This piece ties together the motor, reducer and brake pod at the shoulder of a rover's digging arm. From the reducer's seat at 0, the reducer's body, 74 mm across, reaches 25.5 mm in, and its 95 mm flange is held by twelve M3 screws on an 84 mm circle, the first 15 degrees off the x axis, that enter 7 mm. A stator, 60 mm across and 10 mm long, must stand with its front at 35.5 mm, true to the reducer's axis, as its rotor has an air gap of 0.6 mm. Its windings, 56.4 mm across, stand out 4.5 mm at each end. The brake pod's face lies at 35 mm. It has a 66 mm bore, 18 mm deep, to centre on, and four M4 screws at ±30 mm that enter 7 mm. The joint's 61 N m passes from the reducer's flange into the arm's frame; only the motor's and brake's 0.6 N m acts here. One a year.

Everything here shares one axis, so the piece is turned from 6061 bar, 97 mm outside. A 74 mm bore takes the reducer from one end and a 60.05 mm bore the stator from the other. The 0.05 mm is for adhesive, which easily holds 0.6 N m. Between them a 58 mm throat clears the windings by 0.8 mm all round and leaves a narrow step at 35.5 mm for the stator to seat on. The throat means boring from both ends, so the second chucking must run true to protect the 0.6 mm air gap.

Behind the pod's face the outside drops to 65.96 mm, a sliding fit in the pod's bore, and leaves a wall of about 3 mm round the stator.

The M3 threads are 10 mm deep and the M4 threads 9 mm, more than the screws reach. Between the two rings of threads, a groove inside, 7.5 mm wide and 90 mm across, takes out 42 g and leaves a 3.5 mm wall.

The model, in build123d:

```python
"""Shoulder motor housing. z = 0 is the reducer's seat; the brief's distances run from there toward -z."""

import math
from types import SimpleNamespace
from build123d import *

SHOULDER_RANGE = (-45, 80)
PITCH = {2.5: 0.45, 3: 0.5, 4: 0.7, 5: 0.8, 6: 1, 8: 1.25}
CORE = {2.5: 2.05, 3: 2.5, 4: 3.3, 5: 4.2, 6: 5, 8: 6.8}  # tap drills
SLIP = 0.04
LEAD = 0.5
BEARINGS = {"608": (8, 22, 7, 12.5), "6001": (12, 28, 8, 17.1), "6005": (25, 47, 12, 32), "6205": (25, 52, 15, 33.6), "6804": (20, 32, 7, 23.8), "6805": (25, 37, 7, 28.8),
            "6808": (40, 52, 7, 44.2), "6901": (12, 24, 6, 15.8), "30x55": (30, 55, 10, 41.6)}  # bore, outside, width, inner ring
OUTPUT_Z = 19
POD_L = 44
BRAKE_WALL = 3
HOUSING_HOLLOW = (-21, -13.5)
CHEEK_T = 10
SPRING_SCREW_Z = 25.5
LINK_GAP = 1
FELT_SUNK = 2.5


def joint_size(**sizes):
    """One size of joint: hollow strain wave unit, frameless motor and what follows from them."""
    s = SimpleNamespace(**sizes)
    s.input = OUTPUT_Z + 1 - s.length  # end of the input shaft
    s.stator = s.input - 4  # front of the laminations
    s.rear = s.stator - s.stack - 7  # end of the motor housing
    s.shoulder = s.rear + 17.5  # where the leg or pod seats
    s.lid = s.shoulder - POD_L
    s.brake = s.rear - 0.5 - BRAKE_WALL
    s.stub = s.rear - 18.5
    s.leads = (s.motor / 2 - s.rim + s.gap / 2 + 1.3) / 2
    s.tail = s.motor + 6
    s.face = SPRING_SCREW_Z + s.screw  # of the spring flange
    s.root = s.face + LINK_GAP  # the link's hub begins here, and ends as far before the idle cheek's inner face, s.idle
    s.middle = (s.flange + CHEEK_T + s.idle) / 2
    s.side = s.idle - LINK_GAP - FELT_SUNK  # of the link's root
    s.jaw_z = s.side - 1 - s.jaw_w / 2
    s.tip = s.side - 1.5  # of the torsion bar
    s.head = s.tip - s.grip
    s.trunnion = s.idle + BEARINGS[s.bearing][2]
    return s


LARGE = joint_size(od=95, flange=8, pcd=84, count=12, body=74, depth=25.5, length=51.5, bore=21, shaft=26, output=62, output_pcd=46, screw=4, input_d=34, input_pcd=27.5,
                   motor=60, stack=10, wound=19, gap=43, rotor=33, rim=1.8, wire=1.6, ears=30, idle=78, hub=36, bearing="6805", flats=12, bar=20, neck=8.4, grip=12.5,
                   jaw_w=15, jaw_t=14, jaw_x=13.5, jaw_screw=(6, 35), pin=6, pin_l=16, pin_r=27, brake_d=48, brake_pcd=42, swing=SHOULDER_RANGE, stop_in=4)
UP = Vector(0, 0, 1)
DOWN = Vector(0, 0, -1)
BASED = (Align.CENTER, Align.CENTER, Align.MIN)


def ring(pcd, count, start=0):
    """Points of a bolt circle."""
    return [(pcd / 2 * math.cos(a), pcd / 2 * math.sin(a)) for a in (math.radians(start + 360 * k / count) for k in range(count))]


def level(points, z):
    return [(x, y, z) for x, y in points]


def bore(spots, way, d, depth, lead=0):
    """Round holes from their mouths along way, with a lead-in if asked."""
    with Locations(*[Plane(spot, z_dir=way) for spot in spots]):
        Cylinder(d / 2, depth, align=BASED, mode=Mode.SUBTRACT)
        if lead:
            Cone(d / 2 + lead, d / 2, lead, align=BASED, mode=Mode.SUBTRACT)


def tap(spots, way, m, depth):
    """Blind threads, drilled three pitches deeper."""
    bore(spots, way, m, depth)
    bore(spots, way, CORE[m], depth + 3 * PITCH[m])


def turned(*corners):
    """Half section of a turned piece through (diameter, z) corners; a third number chamfers that corner."""
    points = []
    for k, (d, z, *edge) in enumerate(corners):
        here = Vector(d / 2, z)
        near = [Vector(c[0] / 2, c[1]) for c in (corners[k - 1], corners[(k + 1) % len(corners)])]
        points += [here + (other - here).normalized() * edge[0] for other in near] if edge else [here]
    with BuildSketch(Plane.XZ) as section:
        with BuildLine():
            Polyline(*points, close=True)
        make_face()
    return section.sketch


def flange_screws(s):
    return ring(s.pcd, s.count, 180 / s.count)


def lid_screws(s):
    return [(i * s.ears, j * s.ears) for i, j in ((-1, -1), (1, -1), (1, 1), (-1, 1))]


s = LARGE

step, throat, stator, tail, (low, high) = -s.depth - 1.5, s.motor - 2, s.motor + 0.05, s.tail - SLIP, HOUSING_HOLLOW
with BuildPart() as housing:
    revolve(turned((s.body, 0, LEAD), (s.od + 2, 0, LEAD), (s.od + 2, s.shoulder, LEAD), (tail, s.shoulder), (tail, s.rear, LEAD),
                   (stator, s.rear, LEAD), (stator, s.stator), (throat, s.stator), (throat, step), (s.body, step),
                   (s.body, low), (s.body + 16, low), (s.body + 16, high), (s.body, high)), Axis.Z)
    tap(level(flange_screws(s), 0), DOWN, 3, 10)
    tap(level(lid_screws(s), s.shoulder), UP, 4, 9)

result = housing.part
```
